- The jack's saddle stands on two of these, one each side, and each runs down to a knee. One design for both sides; 400,000 a year.
- Datum: the saddle pivot, an 11.3 mm rivet. The second arm's pivot is 35 mm away; both arms must swing equally and oppositely between 4.5° and 53°.
- Saddle: 36.6 mm between the guiding faces inside its walls.
- Knee: a 21.8 mm pin, 188 mm from the datum, between the lower arm's walls, which are 36.6 mm apart inside.
- A thrust bearing 28 mm across sits on the screw just outside the knee pin. It must pass between this arm's walls and stay clear as the arm steepens.
- Compression up to 12 kN.
- Kept in a damp tray; every gram counts.

The bearing and the lower arm fix the width between them. A channel 36 mm wide in 2.66 mm sheet leaves 30.7 mm inside for the 28 mm bearing, and 0.3 mm a side outside.

The material is S355, pierced, notched and folded in a progressive die, then electrocoated. Teeth cut in the hub's edge make the two arms swing together, three on one wall and two on the other at half a pitch, so the same pressing meshes with itself when turned round.

The channel is 27.5 mm deep. Its web ends 22 mm before the knee, because the bearing's rim swings through the web's plane as the arm rises. At that point the load is in two walls 21 mm high: 12,000 / (2 x 21 x 2.66) = 107 MPa.

Three 18 mm holes at 25 mm pitch save 16 g an arm. There is also an 8 mm pilot hole, and a scallop at the saddle end of the web. Both knee holes are 22 mm, 0.2 mm over the pin.

CAD program (CadQuery, mm):

```python
"""Upper arm, with the saddle pivot at the origin. Drawn level and web down; on the jack the web is on top."""

from math import acos, cos, degrees, hypot, radians, sin, tan
import cadquery as cq

THICK = 2.66  # 12 gauge
PLAY = 0.3
ARM = 188
PIVOT_X = 17.5
UPPER_W = 36
DEPTH = 17
ARM_BEND = 2.2
EAR_R, NECK, CORNER_R, WEB_END = 15, 10.5, 1.3, 22
HOLES, HOLE_D, HOLE_FIRST, HOLE_PITCH, PILOT_D, PILOT_X = 3, 18, 30, 25, 8, 154
UPPER_WEB_START, SCALLOP_X = 6, 3.5  # under the saddle
HUB_R, TIP_R, TIP_ROUND = 13.3, 21.2, 0.7  # stub teeth, eight to the circle
TOOTH_PITCH, TOOTH_T, PRESSURE, MID_TOOTH = 45, 6.5, 30, 28  # backlash remains when the load takes up the pins' play
RIVET_HOLE = 11.5
KNEE_HOLE = 22
WALL_Z = ARM_BEND + THICK - DEPTH


def polar(r, angle):
    return r * cos(radians(angle)), r * sin(radians(angle))


def tooth():
    """One involute tooth along +x; it keeps its thickness below the base circle."""
    base_r = PIVOT_X * cos(radians(PRESSURE))

    def involute(r):
        angle = acos(min(1, base_r / r))
        return tan(angle) - angle

    flank = [
        polar(r, degrees(TOOTH_T / 2 / PIVOT_X + involute(PIVOT_X) - involute(r)) * max(1, base_r / r))
        for r in (HUB_R - PLAY, PIVOT_X, TIP_R)
    ]
    root, middle, tip = [(x, -y) for x, y in flank]
    return (
        cq.Workplane("XZ")
        .moveTo(*root)
        .threePointArc(middle, tip)
        .lineTo(*flank[2])
        .threePointArc(flank[1], flank[0])
        .close()
        .extrude(THICK)
        .edges("|Y and >X")
        .fillet(TIP_ROUND)
    )


def sector(teeth):
    hub = cq.Workplane("XZ").circle(HUB_R).extrude(THICK)
    first = 180 - MID_TOOTH - (teeth - 1) * TOOTH_PITCH / 2
    for k in range(teeth):
        hub = hub.union(tooth().rotate((0, 0, 0), (0, -1, 0), first + k * TOOTH_PITCH))

    def at_root(edge):
        corner = edge.Center()
        return corner.x < THICK and abs(hypot(corner.x, corner.z) - HUB_R) < 0.01

    return hub.edges("|Y").filter(at_root).fillet(CORNER_R)


def arm_wall(teeth, knee_hole, web_start, length=ARM):
    """The flat part of an arm's wall, from its toothed hub to the ear at the knee."""
    web_end = length - WEB_END
    below_neck = cq.Workplane("XZ").center(0, -NECK - HUB_R).rect(2 * HUB_R, 2 * HUB_R).extrude(THICK)
    plate = (
        cq.Workplane("XZ")
        .polyline([
            (0, -NECK), (web_start, -NECK), (web_start, WALL_Z), (web_end, WALL_Z), (web_end, -NECK),
            (length, -HUB_R), (length, HUB_R), (web_end, NECK), (0, NECK),
        ])
        .close()
        .extrude(THICK)
    )
    ear = cq.Workplane("XZ").center(length, 0).circle(EAR_R).extrude(THICK)

    def to_round(edge):
        corner = edge.Center()
        on_profile = abs(corner.z) > NECK - PLAY
        on_teeth = corner.x < THICK and corner.z > PLAY - NECK
        on_fold = abs(corner.z - WALL_Z) < PLAY
        return on_profile and not on_teeth and not on_fold

    pin_holes = (
        cq.Workplane("XZ")
        .circle(RIVET_HOLE / 2)
        .moveTo(length, 0)
        .circle(knee_hole / 2)
        .extrude(THICK)
    )
    return (
        sector(teeth)
        .cut(below_neck)
        .union(plate)
        .union(ear)
        .edges("|Y")
        .filter(to_round)
        .fillet(CORNER_R)
        .cut(pin_holes)
    )


def upper_holes():
    return (
        cq.Workplane("XY", origin=(0, 0, -DEPTH))
        .pushPoints([(SCALLOP_X, 0), *[(HOLE_FIRST + k * HOLE_PITCH, 0) for k in range(HOLES)]])
        .circle(HOLE_D / 2)
        .pushPoints([(PILOT_X, 0)])
        .circle(PILOT_D / 2)
        .extrude(THICK)
    )


# The back wall has three teeth and the front one two, so that an arm meshes with its own copy.
back = arm_wall(3, KNEE_HOLE, UPPER_WEB_START).translate((0, UPPER_W / 2, 0))
front = arm_wall(2, KNEE_HOLE, UPPER_WEB_START).translate((0, THICK - UPPER_W / 2, 0))

web_length = ARM - WEB_END - UPPER_WEB_START
channel = (
    cq.Workplane("XY", origin=(UPPER_WEB_START, 0, THICK - DEPTH))
    .box(web_length, UPPER_W - 2 * THICK, DEPTH, centered=(False, True, False))
    .edges("|X and <Z")
    .fillet(ARM_BEND)
)
web = (
    cq.Workplane("XY", origin=(UPPER_WEB_START, 0, -DEPTH))
    .box(web_length, UPPER_W, DEPTH - NECK, centered=(False, True, False))
    .edges("|X and <Z")
    .fillet(ARM_BEND + THICK)
    .cut(channel)
    .cut(upper_holes())
)

result = web.union(back).union(front)
```
